- A 640 g gimbal camera hangs under a drone on soft mounts, so that the rotors don't blur its picture. This part joins the two. Datum: the camera's pan axis, mm.
- Above: four silicone mounts, 12 across, with M3 threads at 54 x 46. Each yields 2.6 N/mm.
- Below: the camera's round base, 60 across, with M3 threads 5 deep at 28 x 24. Its cables come up through the middle, two of 3 mm.
- Room: a round housing 47 in radius, in which the camera sways by up to 2.
- It should add little to the hanging mass, and not flex between camera and mounts.
- 100 a year.

Both hole patterns lie round one axis and the faces are parallel, so a flat plate does it: 66 x 58 mm, 2 mm thick, in 7075. It weighs about 20 g, so the hanging mass is 0.66 kg and the bounce stays at √(4 x 2600 / 0.66) / 2π = 20 Hz.

The outline leaves 6 mm outside the mounts' centres, as much as their radius, so each sits fully on metal. The corners are rounded to 6 mm. That brings the farthest point to 41.5 mm from the axis, which leaves more than 5 mm to the housing, against 2 mm of sway.

All eight screw holes are 3.4 mm. The cables pass a 12 mm hole in the middle. Laser cutting gives the whole shape, and tumbling takes the burr off the edge that the cables touch.

CAD program (build123d, mm):

```python
"""Damper plate. The camera's pan axis stands at x = 0, y = CAMERA_Y, and the camera's base bears on the underside, z = 0."""

from build123d import *

CLEAR = {3: 3.4, 4: 4.5, 5: 5.5, 6: 6.6, 8: 9}  # ISO 273 medium
FRAME_T = 2
CAMERA_Y = -60


def pattern(w, h):
    return [(x, y) for x in sorted({-w / 2, w / 2}) for y in sorted({-h / 2, h / 2})]


def spots(place, points, z=0):
    return [place * Pos(x, y, z) for x, y in points]


CAMERA_DAMPER_XY = [(x, CAMERA_Y + y) for x, y in pattern(54, 46)]
CAMERA_SCREW_XY = [(x, CAMERA_Y + y) for x, y in pattern(28, 24)]


def holes(places, d, depth=12):
    with Locations(*places):
        Cylinder(d / 2, 2 * depth, mode=Mode.SUBTRACT)


with BuildPart() as plate:
    with BuildSketch():
        with Locations((0, CAMERA_Y)):
            RectangleRounded(66, 58, 6)
            Circle(6, mode=Mode.SUBTRACT)
    extrude(amount=FRAME_T)
    holes(spots(Pos(), CAMERA_DAMPER_XY + CAMERA_SCREW_XY), CLEAR[3])

result = plate.part
```
